Roller conveyor stands, 4,800 corners a year. In each corner a 60 mm square upright leg, 552 mm tall, meets a 60 mm square tube that runs level along its top. Both have 3 mm walls. Without help the welded joint at the top would take all the bending when someone shoves a 140 kg carrier against a stop.

Design the diagonal that stiffens this corner. It lies in the plane of leg and tube. It should meet the leg 195 mm below the tube and the tube 195 mm from the leg's face, measured on its own centreline. Allow for 1 kN along a stand with four legs. It's indoors, wet now and then with coolant, and gets painted with the rest of the stand.

A quarter of the shove, 250 N at the foot of a 552 mm leg, becomes 250 x 552 / 195 = 710 N level at the brace, or 1.0 kN along it. Almost any section carries that, so the part is chosen for cheap cutting and easy welding.

It is S235 hollow section, 40 x 40 x 2 mm, where 1 kN gives under 4 MPa. Being 20 mm narrower than leg and tube, it leaves 10 mm on each side for the weld fillets.

Equal distances of 195 mm make the angle 45°, so both ends have the same mitre and the saw needs one setting. The centreline is 276 mm long, the long side 316 and the short side 236. The piece is symmetrical and fits either way up, which matters when thousands are tacked by hand. It has no holes.

The model, in FreeCAD:

```python
"""Conveyor brace, drawn upright: the origin is the middle of its centreline, Z runs along it, and the short side, toward +Y, faces the corner of leg and tube."""

import math
import FreeCAD as App
import Part
from FreeCAD import Vector

BRACE, BRACE_WALL, BRACE_RUN = 40, 2, 195


def oblong(w, h, r, length):
    """A bar centred on the origin, its long edges rounded by r."""
    box = Part.makeBox(w, h, length, Vector(-w / 2, -h / 2, -length / 2))
    return box.makeFillet(r, [e for e in box.Edges if e.BoundBox.ZLength > length / 2])


def tube_section(w, h, wall, length):
    """Cold-formed hollow section, with corners of twice its wall."""
    return oblong(w, h, 2 * wall, length).cut(oblong(w - 2 * wall, h - 2 * wall, wall, length))


reach = BRACE_RUN / math.sqrt(2)
brace = tube_section(BRACE, BRACE, BRACE_WALL, 2 * (reach + BRACE))

# both ends mitred at 45 degrees
side = Part.makePolygon([
    Vector(-BRACE, -BRACE, -reach - BRACE),
    Vector(-BRACE, BRACE, -reach + BRACE),
    Vector(-BRACE, BRACE, reach - BRACE),
    Vector(-BRACE, -BRACE, reach + BRACE),
    Vector(-BRACE, -BRACE, -reach - BRACE),
])
brace = brace.common(Part.Face(side).extrude(Vector(2 * BRACE, 0, 0)))

result = brace
Part.show(result)
```
